- A thin-walled stand frame has a fork where one post meets two legs. Bending from the legs tends to squash the open mitre oval. This hidden part must stop that.
- Datum: the point where the three axes meet.
- Post: vertical, bore 47 mm, open for 45 mm above the datum.
- Legs: 50 mm outside at the datum with a 1.2 mm wall, narrowing slowly; one rakes 31 degrees forward, the other 15 degrees back.
- The legs meet on a plane that leans 8 degrees, its lower end forward. The mouth between them there is half an ellipse, about 47.6 mm wide inside at the datum and closing about 61 mm below it.
- Load: up to about 150 N m from the front leg.
- It stays inside for good, and the joint is polished outside afterwards.
- Needed: 20,000 a year.

A flat plate across the mouth holds its width directly, and it fits where the two legs meet. I stamp it from 2 mm 304 sheet, the same metal as the tubes, so that it can be welded in with them.

Its lower part is half an ellipse, 47 mm wide and 59.5 mm long. It fills the mouth but ends just short of the crotch, which leaves room for the weld there.

A head reaches 12 mm up into the post and ties the third tube in. The plate leans 8 degrees, so the head moves off the post's centre line as it rises, and the bore narrows to about 46.7 mm at its corner. The head is therefore 46.6 mm wide. Its top corners are rounded to 2 mm.

The part in CadQuery (millimetres):

```python
"""Gusset, drawn lying flat: the origin is the datum, and +Y runs up the plate into the post."""

import cadquery as cq

GUSSET_W, GUSSET_L, GUSSET_T = 47, 59.5, 2  # keeps the three-way mitre from going oval
GUSSET_HEAD_W, GUSSET_HEAD_L = 46.6, 12  # it reaches up into the post

result = (
    cq.Workplane("XY", origin=(0, 0, -GUSSET_T / 2))
    .moveTo(-GUSSET_W / 2, 0)
    .ellipseArc(GUSSET_W / 2, GUSSET_L, 180, 270)
    .ellipseArc(GUSSET_W / 2, GUSSET_L, 270, 360)
    .lineTo(GUSSET_HEAD_W / 2, 0)
    .lineTo(GUSSET_HEAD_W / 2, GUSSET_HEAD_L - GUSSET_T)
    .tangentArcPoint((-GUSSET_T, GUSSET_T))
    .lineTo(-GUSSET_HEAD_W / 2 + GUSSET_T, GUSSET_HEAD_L)
    .tangentArcPoint((-GUSSET_T, -GUSSET_T))
    .lineTo(-GUSSET_HEAD_W / 2, 0)
    .close()
    .extrude(GUSSET_T, clean=False)
)
```
